- Purpose: lets an earthing switch close only when the disconnector is open, and then holds the disconnector open. A bar driven by the earthing switch comes up from below.
- Datum: rotor axis, seen with the rotor opening anticlockwise by 62°.
- Bar: 16 mm wide. Withdrawn, its nearest corner is 51 mm from the axis. Fully in, its tip is 37.2 mm below the axis and its right edge 8.7 mm to the right. It leans on the way in, and reaches 11.2 mm to the left.
- For setting up, the bar must also enter once with the rotor closed. Afterwards a 10 mm plunger in the rotor, 42 mm below the axis, blocks that place.
- It fills the 10 mm between the rotor's end block and a shim, round a 29.8 mm shaft. Two 8 mm pins stand in the block, 24 mm above and below the axis.
- Loads: 5.2 kN from the bar's end; 160 Nm from the rotor.
- Dry, greased; 1,000 a year.

The rim does the refusing: unless a notch faces the bar, the bar's end runs into solid steel. A radius of 49 mm leaves 2 mm to the withdrawn bar, so the rotor turns freely, yet the earthing switch is stopped early.

Two equal notches, 62° apart, face down with the rotor closed and open. Each is 23 mm wide for a 16 mm bar, because the bar leans as it enters. The extra width is nearly all on the left. The right flank stands 9 mm from the centre line, only 0.3 mm from the bar, and that is the flank which comes up against it if someone tries to close the rotor. The floor, 33 mm from the axis, clears the bar's tip by 4 mm.

The disc is laser-cut from 10 mm mild steel, to fill its space, and zinc-plated. The torque alone puts 160 / 0.048 = 3.3 kN on each of the two pins. Their holes keep 5 mm of steel to the notch floor. The 30.5 mm bore clears the shaft, so only the pins locate the disc.

CAD program (build123d, mm):

```python
"""Lock disc. Its rim bars the earthing switch. One notch takes the bar with the rotor fully open; the plunger shuts the other."""

from build123d import *

BORE = 30
MAIN_OPEN = 62
PIN_D = 8
DISC_T = 10
DISC_R = 49
DISC_PIN_Z = 24
NOTCH_FLOOR = 33
NOTCH_BACK = -14
NOTCH_FLANK = 9

with BuildPart() as disc:
    with BuildSketch(mode=Mode.PRIVATE) as notch:
        with Locations((NOTCH_BACK, -NOTCH_FLOOR)):
            RectangleRounded(NOTCH_FLANK - NOTCH_BACK, DISC_R, 2, align=(Align.MIN, Align.MAX))
    with BuildSketch():
        Circle(DISC_R)
        for angle in (0, -MAIN_OPEN):
            add(notch.sketch, rotation=angle, mode=Mode.SUBTRACT)
    extrude(amount=DISC_T)
    Hole((BORE + 0.5) / 2)
    with GridLocations(0, 2 * DISC_PIN_Z, 1, 2):
        Hole(PIN_D / 2)

result = disc.part
```
